This housing holds the rack and gears of a hand-cranked sausage stuffer between two side plates. From the rack's axis, x runs to the crank side, y to the rear, z up from mid-height, in mm.

- Plates: inner faces at x ±70. M8 bolts reach 12 mm in at y −10, z ±41.
- Rack: 21.9 mm round, sliding vertically. The piston's hub stops against the underside at z −49.
- Fast shaft at y 22.6, z 9: pinion at x ±9, 31.2 mm over its tips; journals of 16 mm beyond it and 32 mm at x 53 to 66; a 49.3 mm gear at x 25 to 51; circlip face at x −30.5.
- Slow shaft at y 4.2, z −16.3: a bush, 12 mm outside, at x 12 to 22; 20 mm disc springs up to x 24; a 22 mm journal at x 53 to 66.
- Both shafts enter from the crank side.
- Overload: 3.45 kN along the rack.
- 3,000 a year.

A shape with three bores in two directions and room for a gear inside suits a casting. I choose grey iron, sand cast and painted, which also bears greased journals well. It parts on the plane of the rack's axis, with 2 degrees of draft both ways.

The rack runs in a guide 97 mm long with 5 mm of wall. Four legs, 16 mm high and 18 mm deep, reach the side plates and are faced to 140 mm. If their ends were free to turn, each would take 862 N at 54 mm from the guide, about 73 MPa, which the iron bears.

Both shaft bores are stepped and cut from the crank side, so their distance stays true. The fast shaft's 32 mm bore lets the 31.2 mm pinion in endwise and opens into the rack's bore, where the teeth meet. Past the pinion it drops to 16 mm and ends in a spot face for the circlip. The slow shaft's bore is 22 mm, then 12 mm for the bush.

The model, in CadQuery:

```python
"""Gear seat."""

from math import cos, radians, sin, tan
import cadquery as cq

FRAME_W = 140
SEAT_Z, SEAT_BOLT_Y, SEAT_BOLT_DZ = 442, -10, 41
RACK_D = 22
RACK_MODULE = 2
SHIFT = 0.3
PINION_TEETH, GEAR_MODULE, GEAR_TEETH, SLOW_TEETH = 13, 1.25, 38, 12
PITCH_LINE = RACK_D / 2 - RACK_MODULE
CENTRES, SLOW_ANGLE = GEAR_MODULE * (GEAR_TEETH + SLOW_TEETH) / 2, radians(54)
FAST_Y, FAST_Z = PITCH_LINE + RACK_MODULE * (PINION_TEETH / 2 + SHIFT), SEAT_Z + 9
SLOW_Y, SLOW_Z = FAST_Y - CENTRES * cos(SLOW_ANGLE), FAST_Z - CENTRES * sin(SLOW_ANGLE)
SEAT_DRAFT, SEAT_R, SEAT_STOCK, SEAT_TAP, SEAT_D, LEG, GUIDE_D = 2, 2.5, 3.5, 15, 18, 16, 32
SEAT_HALF = SEAT_BOLT_DZ + LEG / 2
BOSS_D, BOSS_H, TIP_BOSS_X, TIP_BOSS_H = 44, 44, -33.5, 28
LUG_X, LUG_H, LUG_D, CHEEK_X, CHEEK_D = 23.5, 27, 19, (53, 66), 12
FAST_TIP_D = 16
FAST_D = 32
PINION_W = 18
END_PLAY = 0.3
CLIP_X = -30.5
SLOW_D = 22
BUSH_D = 12
GEAR_X = 25
DISCS = 3
DISC_FREE = 1.15
DISC_SQUEEZE = 0.45
DISC_H = DISC_FREE - DISC_SQUEEZE
SLOW_TEETH_X = GEAR_X - 1
DISC_X = SLOW_TEETH_X - DISCS * DISC_H
SIDES = (-1, 1)


def turned(*points):
    """Solid of revolution about z, from (diameter, z) corners."""
    return (
        cq.Workplane("XZ")
        .polyline([(d / 2, z) for d, z in points])
        .close()
        .revolve(360, (0, 0, 0), (0, 1, 0))
    )


def seat_pad(xs, zs, depth, crown):
    """A drafted block on the parting plane; its long edges are rounded to `crown`."""
    width, height = xs[1] - xs[0], zs[1] - zs[0]
    middle = (sum(xs) / 2, 0, sum(zs) / 2)
    side, rise = (1 if depth > 0 else -1), abs(depth)
    inset = rise * tan(radians(SEAT_DRAFT))

    def view(size, x_dir, normal):
        base, top = size / 2, size / 2 - inset
        outline = (
            cq.Sketch()
            .polygon([(-base, 0), (base, 0), (top, rise), (-top, rise), (-base, 0)])
            .vertices(">Y")
            .fillet(crown if size == min(width, height) else SEAT_R)
            .reset()
        )
        return cq.Workplane(cq.Plane(middle, x_dir, normal)).placeSketch(outline).extrude(FRAME_W, both=True)

    return view(width, (1, 0, 0), (0, 0, side)).intersect(view(height, (0, 0, 1), (-side, 0, 0)))


def seat_casting():
    """Rack guide, four legs and the shafts' bosses, drafted both ways from y = 0."""
    high, reach, fast, slow = SEAT_HALF, FRAME_W / 2 + SEAT_STOCK, FAST_Z - SEAT_Z, SLOW_Z - SEAT_Z

    def about(middle, size):
        return middle - size / 2, middle + size / 2

    casting = cq.Workplane("XY")
    for s in SIDES:
        leg = seat_pad((-reach, reach), about(s * SEAT_BOLT_DZ, LEG), -SEAT_D, SEAT_R + 2)
        guide = seat_pad(about(0, GUIDE_D), (-high - 2, high - 1), s * GUIDE_D / 2, GUIDE_D / 2 - 2)
        casting = leg.union(guide) if s == SIDES[0] else casting.union(leg).union(guide)
    for depth in (LUG_D, -LUG_H / 2):
        casting = casting.union(seat_pad((-5, LUG_X), about(slow, LUG_H), depth, LUG_H / 2 - 2))
    return (
        casting
        .union(seat_pad(CHEEK_X, (2 - high, slow + SLOW_D / 2 + 6), 1 - SEAT_D, SEAT_R + 1))
        .union(seat_pad(CHEEK_X, (2 - high, high - 2), CHEEK_D, SEAT_R + 1))
        .union(seat_pad(CHEEK_X, (slow - SLOW_D / 2 - 7, fast), LUG_D + 2, SEAT_R + 1))
        .union(seat_pad(CHEEK_X, about(fast, BOSS_H + 5), BOSS_D, SEAT_R + 1))
        .union(seat_pad(about(-1, GUIDE_D - 3), about(fast, BOSS_H), BOSS_D, SEAT_R + 1))
        .union(seat_pad((TIP_BOSS_X, 0), about(fast, TIP_BOSS_H), FAST_Y + TIP_BOSS_H / 2, TIP_BOSS_H / 2 - 3))
    )


def tapped_hole(d, pitch, depth):
    """A blind thread below z = 0, with the tap drill's run-on and point."""
    core, floor = round(d - pitch + 0.01, 1), depth + 3 * pitch
    return turned((0, 0), (d, 0), (d, -depth), (core, -depth), (core, -floor), (0, -floor - 0.3 * core))


# the legs' ends and the guide's lower end are faced
seat = seat_casting().intersect(
    cq.Workplane("XY", origin=(0, 0, -SEAT_HALF)).box(FRAME_W, 200, 200, centered=(True, True, False))
)
seat = seat.cut(cq.Workplane("XY").circle(RACK_D / 2).extrude(200, both=True))

for y, z, d, tip, step, end in (
    (FAST_Y, FAST_Z, FAST_D, FAST_TIP_D, -PINION_W / 2 - END_PLAY, TIP_BOSS_X),
    (SLOW_Y, SLOW_Z, SLOW_D, BUSH_D, DISC_X, 0),
):
    for bore, start in ((tip, end), (d, step)):
        seat = seat.cut(
            cq.Workplane("YZ", origin=(start, y, z - SEAT_Z)).circle(bore / 2).extrude(FRAME_W / 2 - start)
        )

# spot face for the circlip
seat = seat.cut(
    cq.Workplane("YZ", origin=(CLIP_X, FAST_Y, FAST_Z - SEAT_Z)).circle(FAST_D / 2).extrude(-SEAT_STOCK)
)

for s in SIDES:
    for t in SIDES:
        seat = seat.cut(
            tapped_hole(8, 1.25, SEAT_TAP)
            .rotate((0, 0, 0), (0, 1, 0), s * 90)
            .translate((s * FRAME_W / 2, SEAT_BOLT_Y, t * SEAT_BOLT_DZ))
        )

result = seat
```
